- Keeps a pressed-in post or roller pin tight against the front of a turning plate, from behind.
- 160 a year: four in each machine, all alike.
- Datum: the plate's back face.
- Each sits in a round recess, 53 mm across and 10.2 mm deep.
- In the recess floor is a bore of 32 mm (posts) or 40 mm (roller pins). The tenon in it ends 0.8 mm below the floor and is tapped M12.
- Nothing, screw head included, may stand out of the plate's back, because fingers can reach behind it.
- The heaviest case is a roller pin with 4.9 kN across it, 110 mm in front of the plate. This tries to rock the tenon in its bore.
- Dusty workshop, indoors.

One washer has to serve both bores. At 52 mm across it drops into the recess with 0.5 mm all round and bears on a ring 6 mm wide beside the 40 mm bore, or 10 mm beside the 32 mm one. The tenon ends short of the recess floor, so the screw pulls the post's shoulder against the plate's front and does not merely clamp the washer to the tenon.

The head must be sunk, so the screw is a countersunk M12. Its 27.1 mm countersink is 6.8 mm deep. In a thickness of 10 mm that leaves a 3.2 mm land under the cone, and the washer still lies 0.2 mm below the plate's back.

It is laser cut from 10 mm S355 plate, faced to no more than 10 mm thick, then drilled 13.5 mm and countersunk. Rolled plate can come several tenths of a millimetre too thick, and unfaced the washer could then stand out of the plate's back, where it has only 0.2 mm to spare. The round outline needs no turning, as nothing is centred by it.

CAD program (OpenSCAD, mm):

```openscad
// Pin washer. z = 0 bears on the recess floor, 10.2 in from the plate's back face; z runs toward that face.

$fn = 96;

CLEAR = 13.5;  // M12 clearance hole
COUNTERSINK = 27.1;  // for M12 ISO 10642 heads, which lie 0.1 deep
PIN_WASHER = [52, 10];  // diameter, thickness

module washer() {
    sink = (COUNTERSINK - CLEAR) / 2;  // depth of the 90 degree countersink

    rotate_extrude()
        polygon([
            [CLEAR / 2, 0],
            [PIN_WASHER[0] / 2, 0],
            [PIN_WASHER[0] / 2, PIN_WASHER[1]],
            [COUNTERSINK / 2, PIN_WASHER[1]],
            [CLEAR / 2, PIN_WASHER[1] - sink]
        ]);
}

washer();
```
